- Tilts in a robot's fork; houses the tool's drive and an air valve.
- Datum: crossing of tilt axis (x) and tool axis; −y to the tool, z up, mm.
- Fork: inner faces at x −47 and 51, root at y 100; its right arm bolts on after this part.
- Tilt reducer: output face x −36, Ø38 pilot, six M5 on Ø27, driven from inside; Ø63 body.
- Hollow shaft, x 44: Ø50 spigot, Ø72 flange, four M3 on Ø62; cables enter here.
- Tool drive: Ø66, y −48 to −29, sixteen M3 on Ø59; 40 mm square motor to y 28.
- Rear, y 48: cover M3 at (±38.5, ±22), valve plate M3 at (0, ±49).
- Stop sleeves: Ø11, radius 44.5, x 46 to 51, 141° either side of rearward; stop at ±122°.
- Below the tool: M12 socket at (15, −51), in a plate on two M3; four M5 air ports.
- Nose: M4 at (±37, ±29) for cable ties, M4 above and below at y −41 for buffers.
- Peak torques: tilt 43, tool 16 N m. Splashes.
- 1,000 a year.

This is a box with machined seats on four sides and a motor inside. I cast it in A356 in a permanent mould round a sand core and mill the seats. The mould parts at the rear face, and the flanks taper 1° towards the tool. The side walls of the scoops start at the rear face, at x −35 above and ±32 below, and have 1° too: each scoop widens towards the tool, by 1.1 mm above and 1.4 mm a side below. Without draft these walls would drag in the mould, and below the casting would shrink onto it.

The body is 91 mm wide at the rear, which leaves 1.5 mm to the fork on the reducer's side. Its flank walls are 4 to 5.5 mm. Metal is thicker where screws bite: 8.5 mm behind the tilt reducer's output, and 8 mm below the tool drive for the air ports.

Each tilt screw carries 43 / (6 × 0.0135) = 530 N at peak, which M5 holds by friction.

A 66 × 88 window in the rear lets in a key, the plugs and the valve. The face with the air ports is set back 18 mm from the tool drive's face. A lug 18 mm high on the right flank meets the stop sleeves.

The part in build123d (millimetres):

```python
"""Wrist body. J5 is the tilt axis, J6 the tool's."""

import functools
import math
from collections import namedtuple
from build123d import *

DRAFT = 1
LEAD_IN = 0.5
PITCH = {3: 0.5, 4: 0.7, 5: 0.8, 6: 1, 8: 1.25, 10: 1.5, 12: 1.75}
CLEARANCE = {3: 3.4, 4: 4.5, 5: 5.5, 6: 6.6, 8: 9, 10: 11}
COUNTERBORE = {3: 6, 4: 8, 5: 10, 6: 11, 8: 14, 10: 20}
FORK_RIGHT = 51
WRIST_HALF, WRIST_FACE, WRIST_CHIN, WRIST_BACK, WRIST_NOSE_HALF, WRIST_H, WRIST_WALL = 45.5, -48, -30, 48, 38, 67, 4.5
Cup = namedtuple("Cup", "case flange body length pilot circle bolts bolt output out_circle out_bolts out_bolt gear")
CUP_17 = Cup(79, 7, 63, 28, 48, 71, 8, 4, 38, 27, 6, 5, 43)
CUP_14 = Cup(66, 7, 48, 27, 35, 59, 16, 3, 38, 30, 6, 3, 33)
J5_SEAT = -57
J6_SEAT = -29
J5_OUTPUT = J5_SEAT - CUP_17.flange + CUP_17.length
BEARING_BORE = 50
SHAFT_FLANGE = 72
SHAFT_CIRCLE = 62
WRIST_SHAFT_SEAT = 44
J5_LUG_HALF = 9
TOOL_SOCKET = (15, -51)


def right(x, y=0, z=0):
    return Plane((x, y, z), x_dir=(0, 1, 0), z_dir=(1, 0, 0))


def left(x, y=0, z=0):
    return Plane((x, y, z), x_dir=(0, -1, 0), z_dir=(-1, 0, 0))


def front(y, x=0, z=0):
    return Plane((x, y, z), x_dir=(1, 0, 0), z_dir=(0, -1, 0))


def back(y, x=0, z=0):
    return Plane((x, y, z), x_dir=(-1, 0, 0), z_dir=(0, 1, 0))


def top(z, x=0, y=0):
    return Plane((x, y, z), x_dir=(1, 0, 0), z_dir=(0, 0, 1))


def under(z, x=0, y=0):
    return Plane((x, y, z), x_dir=(1, 0, 0), z_dir=(0, 0, -1))


def polar(r, angle):
    return r * math.cos(math.radians(angle)), r * math.sin(math.radians(angle))


def circle_of(count, diameter):
    """Evenly spaced points, the first half a step from the plane's x axis."""
    return [polar(diameter / 2, (k + 0.5) * 360 / count) for k in range(count)]


def grid(us, vs):
    return [(u, v) for u in us for v in vs]


def lean(height, angle=DRAFT):
    return height * math.tan(math.radians(angle))


def oblong(u0, u1, v0, v1, r=0):
    with BuildSketch() as sketch:
        with Locations(((u0 + u1) / 2, (v0 + v1) / 2)):
            Rectangle(abs(u1 - u0), abs(v1 - v0))
        if r:
            fillet(sketch.vertices(), r)
    return sketch.sketch


def disc(d, *points):
    with BuildSketch() as sketch:
        with Locations(*(points or [(0, 0)])):
            Circle(d / 2)
    return sketch.sketch


def outline(*corners):
    """A polygon; a corner with a third number is rounded to that radius."""
    points = [c[:2] for c in corners]
    clockwise = sum(a[0] * b[1] - b[0] * a[1] for a, b in zip(points, points[1:] + points[:1])) < 0
    with BuildSketch() as sketch:
        Polygon(*(points[::-1] if clockwise else points), align=None)
        for u, v, r in (c for c in corners if len(c) == 3):
            fillet(sketch.vertices().sort_by_distance((u, v, 0))[0], r)
    return sketch.sketch


def pad(plane, sketch, height, mode=Mode.ADD):
    """Extrudes a sketch from a plane, outward if height is positive."""
    return extrude(plane * sketch, abs(height), dir=plane.z_dir * math.copysign(1, height), mode=mode)


def cut(plane, sketch, depth):
    return pad(plane, sketch, -depth, Mode.SUBTRACT)


def drafted(plane, sketch, height, edge=0, angle=DRAFT):
    """A solid that narrows from the plane by the draft, with its far edge rounded."""
    way = plane.z_dir * math.copysign(1, height)
    with BuildPart() as part:
        pad(plane, sketch, height)
        draft([f for f in part.faces() if abs(f.normal_at().dot(way)) < 0.5], Plane(plane.origin, z_dir=way), angle)
        if edge:
            fillet(part.faces().sort_by(Axis(plane.origin, way))[-1].edges(), edge)
    return part.part


Holes = namedtuple("Holes", "plane points d depth tap thread bore sunk cone ream", defaults=(0, 0, 0, 0, 0, False))
Seat = namedtuple("Seat", "plane d depth lead", defaults=(LEAD_IN,))


def tapped(plane, points, size, length, through=False):
    depth = length if through else length + 3 * PITCH[size]
    return Holes(plane, points, size - PITCH[size], depth, size, length)


def cleared(plane, points, size, depth, sunk=0):
    return Holes(plane, points, CLEARANCE[size], depth, bore=COUNTERBORE[size] if sunk else 0, sunk=sunk)


def machine(features):
    """Cuts holes, and round seats with their lead-in, down from their planes."""
    for f in features:
        if isinstance(f, Seat):
            r, points = f.d / 2, [(0, 0)]
            side = [(r + f.lead, 0), (r, -f.lead), (r, -f.depth)] if f.lead else [(r, 0), (r, -f.depth)]
        else:
            r, points = (f.tap or f.d) / 2, f.points
            side = [(f.cone / 2, 0), (r, r - f.cone / 2)] if f.cone else [(f.bore / 2, 0), (f.bore / 2, -f.sunk), (r, -f.sunk)] if f.bore else [(r, 0)]
            side += [(r, -f.thread), (f.d / 2, -f.thread), (f.d / 2, -f.depth)] if 0 < f.thread < f.depth else [(r, -f.depth)]
        tool = Solid.revolve((Plane.XZ * outline((0, 0), *side, (0, -f.depth))).face(), 360, Axis.Z)
        add([f.plane.location * Pos(u, v) * tool for u, v in points], mode=Mode.SUBTRACT)


def scoop(side, x0, x1):
    """A side view cut across from x0 to x1 at the rear face; its side walls spread towards the tool by the draft."""
    y0, y1 = WRIST_BACK - 90, WRIST_BACK + 10
    with BuildPart() as part:
        pad(right(x0 - 2), side, x1 - x0 + 4)
        pad(top(-80), outline((x0 - lean(90), y0), (x1 + lean(90), y0), (x1 - lean(10), y1), (x0 + lean(10), y1)), 160, Mode.INTERSECT)
    return part.part


@functools.cache
def wrist_body(stock=0):
    face, chin, rear, half = WRIST_FACE - stock, WRIST_CHIN - 2, WRIST_BACK + stock, WRIST_HALF + lean(stock)
    side = outline((face, -WRIST_NOSE_HALF), (face, WRIST_NOSE_HALF), (-31, WRIST_NOSE_HALF + 0.5, 3), (-7, 62, 45), (rear, WRIST_H + 1),
                   (rear, -WRIST_H - 1), (chin, -64), (chin, -WRIST_NOSE_HALF - 0.5))
    with BuildPart() as part:
        pad(right(-50), side, 100)
        pad(top(-80), outline((-half, rear), (half, rear), (half - lean(110), rear - 110), (lean(110) - half, rear - 110)), 160, Mode.INTERSECT)
        flanks = [f for f in part.faces() if abs(f.normal_at().X) > 0.9]
        fillet([e for f in flanks for e in f.edges() if abs(e.tangent_at(0.5).Y) > 0.1], 2.5)
        add(scoop(outline((-16, 55), (24, 60), (26, 64.5), (rear + 1, 65.5), (rear + 1, 75), (-16, 75)), -35, 50), mode=Mode.SUBTRACT)  # beside the top rib
        add(scoop(outline((-36, -63), (24, -64.2), (25, -66), (rear + 1, -66.6), (rear + 1, -75), (-36, -75)), -32, 32), mode=Mode.SUBTRACT)  # between the lower ribs
        for z0, z1 in ((62, 66.1), (-67.3, -63)):  # bead along the middle of both pads
            add(drafted(front(rear), oblong(-1, 1, z0, z1), rear - 27))
        add(drafted(front(rear), oblong(WRIST_HALF - 3, FORK_RIGHT - 1 + lean(stock), -J5_LUG_HALF - lean(stock), J5_LUG_HALF + lean(stock), 1), 10 + stock))  # lug for the J5 stops
        if not stock:
            pad(front(WRIST_CHIN), oblong(-60, 60, -80, -WRIST_NOSE_HALF - 0.6), 3, Mode.SUBTRACT)
    return part.part


SHAFT_SCREWS = circle_of(4, SHAFT_CIRCLE)
WRIST_COVER_SCREWS, VALVE_PLATE_SCREWS = grid((-38.5, 38.5), (-22, 22)), grid([0], (-49, 49))
SOCKET_SCREWS = [(-13.5, 5.5), (13.5, -5.5)]
AIR_PORTS = grid((-27, -13), (-44.5, -55))
J6_WINDOW, J6_WINDOW_DEPTH = oblong(-21, 21, -21, 21, 5.2), 8
WRIST_CUTS = dict(
    reducer=Seat(front(WRIST_FACE), CUP_14.case, J6_SEAT - WRIST_FACE),
    case=tapped(front(J6_SEAT), circle_of(CUP_14.bolts, CUP_14.circle), CUP_14.bolt, 8),
    mounts=tapped(front(WRIST_FACE), grid((-37, 37), (-29, 29)), 4, 8),
    chin=tapped(front(WRIST_CHIN), grid((-37.5, 37.5), [-53]), 3, 4),
    ports=tapped(front(WRIST_CHIN), AIR_PORTS, 5, 8, True),
    socket=Holes(front(WRIST_CHIN), [TOOL_SOCKET], 13, 8),
    plate=tapped(front(WRIST_CHIN, *TOOL_SOCKET), SOCKET_SCREWS, 3, 8, True),
    body=Seat(left(-WRIST_HALF), CUP_17.body + 3, WRIST_HALF + J5_OUTPUT - 2, 0),
    pilot=Seat(left(J5_OUTPUT - 2), CUP_17.output, 2),
    output=cleared(left(J5_OUTPUT), circle_of(CUP_17.out_bolts, CUP_17.out_circle), CUP_17.out_bolt, 9),
    spots=Holes(right(J5_OUTPUT + 8.5), circle_of(CUP_17.out_bolts, CUP_17.out_circle), CLEARANCE[5], 2, bore=COUNTERBORE[5], sunk=1),
    flange=Seat(right(WRIST_HALF), SHAFT_FLANGE + 1, WRIST_HALF - WRIST_SHAFT_SEAT, 0),
    spigot=Seat(right(WRIST_SHAFT_SEAT), BEARING_BORE, 9),
    shaft=tapped(right(WRIST_SHAFT_SEAT), SHAFT_SCREWS, 3, 8, True),
    cover=tapped(back(WRIST_BACK), WRIST_COVER_SCREWS, 3, 7.5),
    valve=tapped(back(WRIST_BACK), VALVE_PLATE_SCREWS, 3, 7, True),
    upper=tapped(top(WRIST_NOSE_HALF + 0.5, y=-41), [(0, 0)], 4, 6, True)._replace(bore=10, sunk=0.7),
    lower=tapped(under(-WRIST_NOSE_HALF - 0.5, y=-41), [(0, 0)], 4, 6, True)._replace(bore=10, sunk=0.7),
)


@functools.cache
def wrist_room():
    """The room of the J6 motor and the valve"""
    half, y0, y1 = WRIST_HALF - WRIST_WALL - 1, WRIST_CHIN + 8, WRIST_BACK - 7
    with BuildPart() as part:
        pad(right(-half), outline((y0, -59), (y1, -59.5), (y1, 56), (-8, 51), (y0, 39)), 2 * half)
        fillet(part.edges().filter_by(Axis.X, reverse=True), 3)
        cut(right(WRIST_SHAFT_SEAT), disc(SHAFT_FLANGE + 4), 8)
        cut(left(-WRIST_HALF), disc(CUP_17.body + 12), 12)
        cut(left(-WRIST_HALF), disc(42), WRIST_HALF + J5_OUTPUT + 8.5)
        cut(back(WRIST_BACK), disc(10, *WRIST_COVER_SCREWS), 13)
        pad(back(y1 - 2), oblong(-33, 33, -44, 44, 3), 16)
        pad(front(y0 + 1), oblong(-19, 19, -19, 19, 5), 12)
        pad(front(J6_SEAT - 2), disc(CUP_14.case - 4), 25)
    return part.part


with BuildPart() as part:
    add(wrist_body())
    add(wrist_room(), mode=Mode.SUBTRACT)
    cut(front(J6_SEAT), J6_WINDOW, J6_WINDOW_DEPTH)
    machine(WRIST_CUTS.values())

result = part.part
```
